A workshop must be able to open an oil-filled conveyor drum at one end. This flange closes that end, turns with the drum and carries one main bearing. Datum: the bearing's outer end.

- Shell: 127 mm outside, 121 mm bore; its end lies 6 mm inside the datum.
- In the bore, a snap ring begins 15 mm inside. Behind it lies a loose ring with six M5 threads on a 106 mm circle and, midway between them, 10 mm oil holes 50 mm off the axis.
- Bearing: 52 x 15 mm, just inside the datum, 500 N.
- Outside the datum: a 42 mm shaft seal up to 6.5 mm, then a 51 mm seal adapter.
- Fixed parts begin 16 mm inside and 15.5 mm outside.
- Oil is filled, drained and checked here; at rest it stands about 9 mm below the axis.
- 0.3 bar inside, IP66 outside.
- The flange must come off without damage.
- 600 a year.

Because this end must open, the spigot slides: 120.9 mm in the 121 mm bore, and 8.5 mm long. That leaves 0.5 mm to the snap ring, so the screws can draw the rim tight against the shell. Inside pressure pulls with only 0.03 x π/4 x 121² = 345 N, or 58 N a screw.

A groove with a 117 mm floor leaves 2 mm for a 2.5 mm O-ring, a squeeze of 20%. The six screw holes and the M10 x 1 oil port are counterbored for heads and sealing washers.

The port lies 50 mm off the axis, 95° from an engraved line. With that line on top, its lip is 50 x sin 5° + 5 = 9.4 mm below the axis and shows the oil level. Two blind M5 threads in the hub take a puller.

Grey iron is sand cast with a tapered boss and 3 mm inside fillets, then machined. The web is 8 mm thick and the screwed rim 14.5 mm.

The part in build123d (millimetres):

```python
"""Service flange."""

from math import cos, radians, sin
from build123d import *

RIM_W = 6
RIM_D = 126
SHELL_D = 127
HUB_D, HUB_H = 75, 12
SEAT_D = 121
BOSS_D, WEB = 62, 8  # the boss's diameter at its inner end, and the web's thickness
SPIGOT_L = 8.5
ORING_D = 117
ORING_GROOVE = 3.15
ORING_Z = -10
FLANGE_PCD = 106
FLANGE_SCREWS = 6
SCREW_SINK = (10, 6)
OIL_PORT = (0, 50)
OIL_D = 10
OIL_SINK = (15, 4)
LEVEL_ANGLE, LEVEL_MARK = 95, (42, 46)  # with this mark on top, the oil stands at the port's lip
MARK_W, MARK_DEPTH = 2, 0.6  # engraved lines
PULLER_PCD, PULLER_DEPTH = 61, 13  # two M5 threads by which the service flange is drawn off
MAIN_D = 52
MAIN_W = 15
SEAL_D = 42
SEAL_LAND = 6.5
ADAPTER_D = 51
SLIDING = 0.1
MAIN_SEAT = MAIN_D - 0.02
M5_CLEAR = 5.5
UP = (Align.CENTER, Align.CENTER, Align.MIN)


def polar(r, angle):
    return r * cos(radians(angle)), r * sin(radians(angle))


def bolt_circle(d, count, start=0):
    return [polar(d / 2, start + 360 * k / count) for k in range(count)]


FLANGE_HOLES = bolt_circle(FLANGE_PCD, FLANGE_SCREWS)
PULLER_HOLES = bolt_circle(PULLER_PCD, 2)
LEVEL_LINE = [polar(r, 90 + LEVEL_ANGLE) for r in LEVEL_MARK]


def half_section(*corners):
    """Sketch to revolve about Z. A corner is (diameter, z), or (diameter, z, chamfer or fillet, size)."""
    with BuildSketch(Plane.XZ) as outline:
        Polygon(*[(d / 2, z) for d, z, *_ in corners], align=None)
        for d, z, blend, size in (corner for corner in corners if len(corner) == 4):
            blend(outline.vertices().sort_by_distance((d / 2, z, 0))[0], size)
    return outline.sketch


def make_ring(bore, outside, width, edge=0):
    with BuildPart() as ring:
        Cylinder(outside / 2, width, align=UP)
        Hole(bore / 2)
        if edge:
            chamfer(ring.edges().filter_by(GeomType.CIRCLE), edge)
    return ring.part


def engraved_line(start, end):
    start, end = Vector(start), Vector(end)
    with BuildSketch() as line:
        SlotCenterPoint((start + end) / 2, end, MARK_W)
    return line.sketch


def flange_hub():
    """The section's corners from the web over bearing seat, seal seats and hub to the rim."""
    return [
        (BOSS_D + 2, -WEB, fillet, 3), (BOSS_D, -MAIN_W), (MAIN_SEAT, -MAIN_W, chamfer, 0.5), (MAIN_SEAT, 0), (SEAL_D, 0),
        (SEAL_D, SEAL_LAND, chamfer, 0.5), (ADAPTER_D, SEAL_LAND), (ADAPTER_D, HUB_H, chamfer, 0.5),
        (HUB_D - 2, HUB_H, fillet, 2), (HUB_D, 0, fillet, 2), (RIM_D, 0, fillet, 1.5), (RIM_D, -RIM_W)]


spigot, back = SEAT_D - SLIDING, -RIM_W - SPIGOT_L
with BuildPart() as flange:
    revolve(half_section(
        *flange_hub(), (spigot, -RIM_W), (spigot, back, chamfer, 0.5),
        (BOSS_D + 22, back), (BOSS_D + 20, -WEB, fillet, 3)), Axis.Z)
    with Locations((0, 0, ORING_Z - ORING_GROOVE / 2)):
        add(make_ring(ORING_D, SHELL_D, ORING_GROOVE), mode=Mode.SUBTRACT)
    with Locations(FLANGE_HOLES):
        CounterBoreHole(M5_CLEAR / 2, SCREW_SINK[0] / 2, SCREW_SINK[1])
    with Locations(OIL_PORT):
        CounterBoreHole(OIL_D / 2, OIL_SINK[0] / 2, OIL_SINK[1])
    with Locations((0, 0, HUB_H)), Locations(PULLER_HOLES):
        Hole(5 / 2, PULLER_DEPTH)  # M5
    extrude(engraved_line(*LEVEL_LINE), -MARK_DEPTH, mode=Mode.SUBTRACT)

result = flange.part
```
